We need 20,000 covers a year to shut the rear ends of air cylinder bores. Each goes into a 12.005 to 12.023 mm seat that is 5.2 mm deep from the rear face, with a circlip occupying the depth from 1.2 to 1.8 mm, and seals with a 10 x 1 mm O-ring. Air pushes it against the circlip at 0.7 MPa in use and 1.05 MPa on proof test.

At proof pressure the cover pushes on its circlip with 113 mm² x 1.05 MPa = 119 N. That is little for a solid aluminium disc, so the O-ring sets the thickness. A 1.3 mm groove between two lands of 0.85 mm makes 3 mm, which fits the 3.4 mm between circlip and seat floor.

The groove is 10.4 mm in diameter and squeezes the 1 mm cord by about a fifth. The outside is 11.94 mm, a hand fit in the seat, with 0.2 mm chamfers that help it enter.

Because the groove is central, the cover works either way round and needs no sorting at assembly. It is turned from 6061-T6 bar, which gives the groove a smooth root to seal on, and then anodised.

The part in build123d (millimetres):

```python
"""Head cover."""

from build123d import *

EDGE_BREAK = 0.2
SEAT_D = 12  # nominal; the finished seat is 12.005 to 12.023
ORING_GROOVE_D = 10.4
ORING_GROOVE_W = 1.3
COVER_PLAY = 0.06
COVER_LAND = 0.85
HEAD_COVER_L = 2 * COVER_LAND + ORING_GROOVE_W
UP = (Align.CENTER, Align.CENTER, Align.MIN)


def half_section(*points):
    """A sketch to revolve about z, from (diameter, z) corners."""
    with BuildSketch(Plane.XZ) as sketch:
        with BuildLine():
            Polyline([(d / 2, z) for d, z in points], close=True)
        make_face()
    return sketch.sketch


def rims(part, d):
    """The circular edges of that diameter."""
    return part.edges().filter_by(GeomType.CIRCLE).filter_by(lambda edge: abs(2 * edge.radius - d) < 1e-4)


def cover_blank(length):
    """A cover from z = 0 up, with its O-ring groove under the top land."""
    d, top = SEAT_D - COVER_PLAY, length - COVER_LAND
    with BuildPart() as cover:
        Cylinder(d / 2, length, align=UP)
        chamfer(rims(cover, d), EDGE_BREAK)
        revolve(half_section((ORING_GROOVE_D, top), (SEAT_D, top), (SEAT_D, top - ORING_GROOVE_W), (ORING_GROOVE_D, top - ORING_GROOVE_W)), Axis.Z, mode=Mode.SUBTRACT)
    return cover.part


with BuildPart() as cover:
    add(cover_blank(HEAD_COVER_L))

result = cover.part
```
